The ram that pushes clips into panels: a pneumatic cylinder drives it down through a nosepiece. Heights are from the nosepiece's top face.

Drawn back, the cylinder rod's flat end is at +210 mm and the ram's tip must be at −50, above the port where clips drop in. The stroke is 200 mm. The rod is 20 mm thick, with an M12 thread whose first 5 mm are relieved to 13.5 mm, and 20 mm deep in all. The nosepiece guides the ram in a 20 mm bore. Push and pull are up to 1,680 N, at 400 mm/s.

The ram is fitted from below with the nosepiece off and the cylinder run out. Only what then hangs below a plate, whose underside is at 0, can be reached. Build 240 a year.

From +210 to −50 the ram is 260 mm long. It is turned from 42CrMo4, which wears less than mild steel against the clips and the guide, and ground to 19.95 mm, so it slides in the 20 mm bore with 0.05 mm of play.

An M12 stud, 18 mm long, screws into the rod, and 13 mm of it engages beyond the relief. The push doesn't go through the thread. The ram's shoulder meets the rod's end on about 140 mm², which is 12 MPa. The pull back gives about 20 MPa in the stud.

Spanner flats would cut away more of the guided surface than a 6 mm cross hole does, so the ram has such a hole for a tommy bar. It lies 20 mm below the shoulder. With the cylinder run out the shoulder is at +10, so the hole comes to −10, just below the plate, where the bar can reach it.

The part in OpenSCAD (millimetres):

```openscad
// Setter ram. Its axis is z, which points up; the nosepiece's top face, the brief's zero, lies at z = 640.

$fn = 96;

RUN = 0.05;
EDGE = 0.5;
RAM_D = 20;
RAM_TOP = 850;
RAM_TIP = 590;
RAM_THREAD = 12;
RAM_STUD = 18;
RAM_HOLE = 6;  // for a tommy bar
eps = 0.1;

module ram() {
    r = (RAM_D - RUN) / 2;
    rotate_extrude()
        polygon([
            [0, RAM_TIP],
            [r - EDGE, RAM_TIP],
            [r, RAM_TIP + EDGE],
            [r, RAM_TOP - EDGE],
            [r - EDGE, RAM_TOP],
            [RAM_THREAD / 2, RAM_TOP],
            [RAM_THREAD / 2, RAM_TOP + RAM_STUD],
            [0, RAM_TOP + RAM_STUD]
        ]);
}

difference() {
    ram();
    translate([0, 0, RAM_TOP - 20])
        rotate([90, 0, 0])
            cylinder(d = RAM_HOLE, h = RAM_D + 2 * eps, center = true);
}
```
